When a sprue picker's arm swings upright, a shock absorber must catch it, and this part carries that absorber on the edge of a 12 mm thick aluminium plate. Taking the plate's top as datum, its edge has M6 threads 13 and 35 mm down and a 5 mm dowel hole 24 mm down, all at mid-thickness; the absorber, M14 × 1.5 and 72 mm long, lies square to the edge, 30 mm above the datum and 4 mm ahead of the plate's middle, with its stop face 18 mm out from the edge. The arm's bracket comes to rest 7 mm out from the edge, between 12 and 53 mm up, and a sheet cover begins 0.5 mm behind the plate; each stop puts 6 J into 12 mm of stroke, in oil mist, and 200 are needed a year.

6 J over 12 mm is 500 N on average; I size for a peak of 1 kN. The lug is a cranked arm: a foot on the plate's edge, then a step outward to a head that holds the absorber, 13 mm clear of the arm's bracket.

The foot is 15 mm thick and the lug 20 mm wide. At the upper screw hole 1 kN acts on a 43 mm lever, and the section there sees about 86 MPa, which aluminium 6061 bears easily. The foot tips about its lower edge and pulls the upper M6 with about 2.3 kN, well below its preload.

The head gives the absorber 20 mm of thread, so it can be screwed in or out to set the upright position. The 20 mm width is centred on the absorber, which brings the rear face flush with the plate and clear of the cover. The outline is milled from plate, with 6.5 mm radii at the inner corners of the crank.

The model, in build123d:

```python
"""Stop lug. Holds the absorber that the arm's bracket meets when the arm comes upright; the origin lies on the absorber's axis, flush with the face of the plate's edge and 30 mm above the plate's top"""

import math
from build123d import *

Y = Vector(0, 1, 0)
CUT = Mode.SUBTRACT
DOWN = (Align.CENTER, Align.CENTER, Align.MAX)
CLEAR = {3: 3.4, 4: 4.5, 5: 5.5, 6: 6.6, 8: 9}
DOWEL = 5
DOWEL_LEAD = 0.3
FRAME_X = (-237, 190)
FRAME_W = 130
PLATE_T = 12
FRONT_TOP = 700
FRONT_X = FRAME_X[0] + PLATE_T / 2
UPRIGHT_X, UPRIGHT_Z, STOP_LUG_T, STOP_LUG_FOOT, STOP_LUG_Y = -235, 730, 20, 15, (85, 105)
STOP_LUG_SCREWS, STOP_LUG_DOWEL = (665, 687), 676
Y_DAMPER = dict(d=14, pitch=1.5, length=72, stroke=12, cap=(11, 11), rod=4)


def seats(points, way):
    """Places on a face whose outward normal is way."""
    return [Plane(origin=tuple(p), z_dir=way).location for p in points]


def bore(points, way, d, depth, lead=0):
    """A flat-bottomed or through hole, with a lead-in chamfer if asked."""
    with Locations(*seats(points, way)):
        Cylinder(d / 2, depth, align=DOWN, mode=CUT)
        if lead:
            Cone(d / 2, d / 2 + lead, lead, align=DOWN, mode=CUT)


def drilled(points, way, d, depth):
    """A blind hole that ends in the 140 degree point of the drill."""
    bore(points, way, d, depth)
    with Locations(*seats([Vector(p) - way * depth for p in points], way)):
        Cone(0, d / 2, d / 2 * math.tan(math.radians(20)), align=DOWN, mode=CUT)


def reamed(points, way, d, depth):
    """A blind dowel hole with its lead-in, and room for the air under it."""
    drilled(points, way, round(d - 0.2, 1), depth + 1)
    bore(points, way, d, depth, DOWEL_LEAD)


def outline(*corners):
    """Adds a polygon to the sketch; a corner's third number is its radius."""
    runs = []
    for before, here, after in zip(corners[-1:] + corners[:-1], corners, corners[1:] + corners[:1]):
        p, radius = Vector(here[:2]), here[2] if len(here) > 2 else 0
        a, b = (Vector(before[:2]) - p).normalized(), (Vector(after[:2]) - p).normalized()
        half = math.radians(a.get_angle(b)) / 2
        reach = radius / math.tan(half)
        runs.append([p + a * reach, p + (a + b).normalized() * (radius / math.sin(half) - radius), p + b * reach] if radius else [p])
    edges = []
    for run, following in zip(runs, runs[1:] + runs[:1]):
        edges += [Edge.make_three_point_arc(*run)] if len(run) > 1 else []
        edges += [Edge.make_line(run[-1], following[0])] if (run[-1] - following[0]).length > 1e-6 else []
    add(Face(Wire(edges)))


inner, outer = (y - FRAME_W / 2 for y in STOP_LUG_Y)
low, knee, top = STOP_LUG_SCREWS[0] - 7 - UPRIGHT_Z, FRONT_TOP - UPRIGHT_Z, Y_DAMPER["d"]
foot = lambda z: (FRONT_X - UPRIGHT_X, 0, z - UPRIGHT_Z)
with BuildPart() as lug:
    with BuildSketch(Plane.YZ):
        outline((0, low), (STOP_LUG_FOOT, low, 2), (STOP_LUG_FOOT, knee - 2, 6.5), (outer, knee + 12, 6), (outer, top, 2), (inner, top, 2), (inner, knee + 18, 6.5), (0, knee + 2))
    extrude(amount=STOP_LUG_T / 2, both=True)
    bore([(0, outer, 0)], Y, Y_DAMPER["d"], outer - inner + 6)
    bore([foot(z) for z in STOP_LUG_SCREWS], -Y, CLEAR[6], STOP_LUG_FOOT)
    reamed([foot(STOP_LUG_DOWEL)], -Y, DOWEL, 6)

result = lug.part
```
